A metal electrode dish reaches through the floor of a wrist pod and rests on sweaty skin. Something has to seal it to the floor.

- Floor opening: 37 x 27 mm, corner radius 7, round the dish.
- The dish hangs from a flat flange, 42.2 x 32.2 mm, corner radius 9.6, concentric with the opening.
- The seat under the flange is 42.8 x 32.8 mm, with locating pegs just outside its corners.
- Between seat and flange is a gap of 1.2 mm. It opens by 0.13 when the board that presses on the flange gives.
- About 20 N is available to close the seal.
- The electrode is lifted out for service.
- Needed: 200 a year.

The closing force is small and the gap is set by printed parts, so a hard rubber ring is out. I use closed-cell foam, 2 mm thick for a gap of 1.2. When the board has given its 0.13 mm the foam is still squeezed by 0.67, a third of its height.

The outside matches the flange, 42.2 x 32.2 mm, so foam that lies centred is all backed by metal and clears the pegs. The inside is 37.2 x 27.2, set back 0.1 from the floor's opening when the foam lies centred. That leaves a band 2.5 mm wide and about 310 mm² in area; 20 N gives it 0.065 N/mm², which soft foam needs for such a squeeze.

It is cut from sheet in one piece, without a joint, and lies loose in its seat, so the electrode lifts out without tearing it. With 0.3 mm of play a side it can shift until one edge hangs 0.2 into the opening; 2.3 mm of the band's width still lie on the floor there. The opposite edge then stands 0.3 out past a centred flange, which still squeezes 2.2 mm of the band.

The model, in OpenSCAD:

```openscad
// Anode gasket.

$fn = 96;

ANODE_L = 35;
ANODE_W = 25;
ANODE_CORNER = 6;
ANODE_FLANGE = 3.6;
ANODE_ROOM = 1;
GASKET_T = 2;

module anode_plan(more) {
    offset(r = ANODE_CORNER + more)
        square([ANODE_L - 2 * ANODE_CORNER, ANODE_W - 2 * ANODE_CORNER], center = true);
}

linear_extrude(height = GASKET_T)
    difference() {
        anode_plan(ANODE_FLANGE);
        anode_plan(ANODE_ROOM + 0.1);
    }
```
